This rod links the spring plate inside a robot's spring balancer to the eye that pulls on the arm. We need 3,000 a year.

Measure from the plate's front face, positive toward the eye:
- The plate is 20 mm thick and bored 24.5. An M24 nut, 21.5 high, and a 12 mm lock nut go behind it. There is 65 mm of room behind the front face.
- The eye's face is at 600. Its M24 thread starts 5 mm deeper and is 33 long, with a bearing's bore right behind it.
- A PTFE-lined bush and a wiper, both for a 40 mm rod, travel over the stretch from 320 to 592.

The springs pull between 10 and 29 kN at every swing of the arm. Both end joints are tightened to 100 kN so that they feel little of that swing. The eye goes on first, while the rod is still loose on the bench. Dust and splashes reach the part outside the wiper.

The threads settle the strength. An M24 has 353 mm² of section, so 100 kN of preload gives 283 MPa. That calls for a strong steel, and I take 42CrMo4 bar, bought hardened and tempered so that nothing warps after turning.

The body is 40 mm across to suit the bush and 600 long between its two shoulders. The shoulders are what the plate and the eye are clamped against. The rear stud is 58 long: it passes the plate and both nuts (53.5 mm) and stays inside the 65 mm of room. Its thread stops 14 mm short of the shoulder, within the plate. The front stud is 36 long, so it stops short of the eye's bearing. The 5 mm next to its shoulder are plain, where the eye's thread hasn't begun.

Two flats, 36 across, take a spanner while the eye is tightened. They lie 10 to 34 mm from the plate, where the bush never comes in service. But with the eye already on, the bush and the wiper have to be slid on from the plate's end, over the flats. A flat that simply stopped at 34 mm would leave a sharp step 2 mm high, which can cut the wiper's lip and score the bush's lining. So each flat ends in a ramp from 34 to 40 mm, about 18°, and in a like one from 10 to 4 mm for when they come off again. The edges that remain are blunt, 149° or more. They are rounded to 1 mm and polished before the chrome goes on; that takes less than 0.04 mm off them, so the model leaves it out. The body is ground and hard-chromed against wear and rust.

The part in CadQuery (millimetres):

```python
"""Balancer rod."""

import cadquery as cq

FIT = 0.04

ROD_LENGTH = 600
ROD_D = 40
ROD_THREAD = 24
ROD_STUDS = (58, 36)
ROD = [(0, -ROD_STUDS[0]), (10, -ROD_STUDS[0]), (ROD_THREAD / 2, 2 - ROD_STUDS[0]), (ROD_THREAD / 2, 0), (19, 0), ((ROD_D - FIT) / 2, 3), ((ROD_D - FIT) / 2, ROD_LENGTH - 2), (19, ROD_LENGTH),
       (ROD_THREAD / 2, ROD_LENGTH), (ROD_THREAD / 2, ROD_LENGTH + ROD_STUDS[1] - 2), (10, ROD_LENGTH + ROD_STUDS[1]), (0, ROD_LENGTH + ROD_STUDS[1])]
ROD_FLATS = (36, 10, 34)  # for the spanner: across, from and to; in service they never reach the bush
ROD_RAMP = 6  # length of the ramp at either end of a flat, for the bush and wiper to slide over; the edges are rounded to 1 and polished

across, start, end = ROD_FLATS
flat = (
    cq.Workplane("XZ")
    .polyline([(across / 2, start), (ROD_D / 2, start - ROD_RAMP), (ROD_D, start - ROD_RAMP), (ROD_D, end + ROD_RAMP), (ROD_D / 2, end + ROD_RAMP), (across / 2, end)])
    .close()
    .extrude(ROD_D, both=True)
)  # what is milled away for one flat and its ramps
rod = (
    cq.Workplane("XZ")
    .polyline(ROD)
    .close()
    .revolve(360, (0, 0), (0, 1))
    .cut(flat)
    .cut(flat.rotate((0, 0, 0), (0, 0, 1), 180))
)

result = rod
```
